We need a fan, 3,000 a year, that cools a vacuum pump from its motor's shaft. It draws air from the motor side through a 107 mm opening and sends it past its rim toward the pump.

Distances are from the motor's flange face, where the shaft has a 25 mm shoulder:

- Shaft: 19 mm, 40 mm long, with a 6 mm key whose top is 12 mm from the axis.
- Coupling hub: 40 mm across, on the shaft from 15 to 40 mm. It holds the fan against the shoulder. Its M5 set screw, at 31 mm, must stay within reach.
- Four motor screws: 10 mm heads on a 100 mm circle, reaching out to 13 mm.
- Surroundings: side walls 142 mm apart; the pump's housing starts at 29 mm.

It turns at 1,440 rpm on 50 Hz and 1,720 rpm on 60 Hz, all day, in room air of up to 40 °C beside a warm motor.

Only 15 mm of shaft is free, and the motor's screw heads take 13 mm of that depth. A flat disc at the coupling hub would leave no room for blades. So the fan's middle is a cup that reaches 12 mm back over the hub, with 1.5 mm of air round it. The cup ends 4 mm short of the set screw's centre.

This makes room for ten blades on the motor side, 9 mm high and 32 mm long, which pass the screw heads at 2.5 mm. The disc is 126 mm across and leaves at least 8 mm to each side wall for the air.

I mould it in PA6 with 30 % glass, for stiffness beside a warm motor. The disc and the cup's floor are 2.5 mm thick, the cup's wall 2.7 mm and the blades 2 mm at the foot. Cup, hub and blades are drafted along the shaft so that a two-part mould opens straight.

The bore tapers from 19.35 to 19.04 mm, so its narrow end centres the fan. The hub is thickened over the keyway. The rim runs at 11.3 m/s, which stresses it by only about 1,360 x 11.3² = 0.17 N/mm².

CAD program (CadQuery, mm):

```python
"""Pump fan. Its origin is on the shaft's line, 15 mm from the motor's flange face, where the coupling hub begins; z points to the motor."""

import math

import cadquery as cq

PLASTIC = 2.5
INSIDE_R = PLASTIC / 2
MOTOR_SHAFT = 19
HUB_D = 40
FAN_D, FAN_BLADES, FAN_HUB_L, FAN_CUP = 126, 10, 15, 12

cup, floor = HUB_D / 2 + 1.5, PLASTIC - FAN_CUP
inside, outside = [(cup, 0), (cup + 1 + PLASTIC, floor)], [(cup + 1, -FAN_CUP), (cup + PLASTIC, PLASTIC)]  # the cup's corners

blade = (
    cq.Workplane("XY", origin=(FAN_D / 2 - 17, 0, floor))
    .placeSketch(cq.Sketch().rect(32, 2).vertices().fillet(0.8))
    .extrude(FAN_CUP - 3, taper=1)
)

section = cq.Sketch().polygon(
    [(0, 0), inside[0], outside[0], (FAN_D / 2, -FAN_CUP), (FAN_D / 2, floor), inside[1], outside[1], (0, PLASTIC), (0, 0)]
)
for bends, radius in ((inside, INSIDE_R), (outside, INSIDE_R + PLASTIC)):
    for at in bends:
        section = section.reset().vertices(cq.selectors.NearestToPointSelector(at)).fillet(radius)
section.reset()
fan = cq.Workplane("XZ").placeSketch(section).revolve(360, (0, 0, 0), (0, 1, 0))

# the hub: a circle and a block with round corners, with a fillet where they meet
hub_r, half, top = 13, 12 / 2, 10 + 10.5 / 2
bend_x = half + INSIDE_R
bend_y = math.sqrt((hub_r + INSIDE_R) ** 2 - bend_x**2)
meet_x, meet_y = (c * hub_r / (hub_r + INSIDE_R) for c in (bend_x, bend_y))
hub = (
    cq.Workplane("XY", origin=(0, 0, PLASTIC))
    .moveTo(half - 2, top)
    .lineTo(2 - half, top)
    .tangentArcPoint((-half, top - 2), relative=False)
    .lineTo(-half, bend_y)
    .tangentArcPoint((-meet_x, meet_y), relative=False)
    .threePointArc((0, -hub_r), (meet_x, meet_y))
    .tangentArcPoint((half, bend_y), relative=False)
    .lineTo(half, top - 2)
    .tangentArcPoint((half - 2, top), relative=False)
    .close()
    .extrude(FAN_HUB_L - PLASTIC, taper=2)
)
fan = fan.union(hub)
fan = fan.edges(
    cq.selectors.BoxSelector((-18, -18, PLASTIC - 0.1), (18, 18, PLASTIC + 0.1), boundingbox=True)
).fillet(INSIDE_R)

for i in range(FAN_BLADES):
    fan = fan.union(blade.rotate((0, 0, 0), (0, 0, 1), i * 360 / FAN_BLADES))
# the feet of the blades, without the disc's own two circles
fan = fan.edges().filter(lambda e: abs(e.Center().z - floor) < 0.01 and e.Length() < 40).fillet(0.6)

shaft_end = cq.Plane(origin=(0, 0, FAN_HUB_L), xDir=(1, 0, 0), normal=(0, 0, -1))
fan = fan.cut(cq.Workplane(shaft_end).circle((MOTOR_SHAFT + 0.35) / 2).extrude(FAN_HUB_L, taper=0.6))
key = cq.Plane(origin=(0, MOTOR_SHAFT / 2, FAN_HUB_L), xDir=(1, 0, 0), normal=(0, 0, -1))
fan = fan.cut(
    cq.Workplane(key)
    .placeSketch(cq.Sketch().rect(6.35, 6).vertices().fillet(0.4))
    .extrude(FAN_HUB_L, taper=0.6)
)  # for the motor's key

result = fan
```
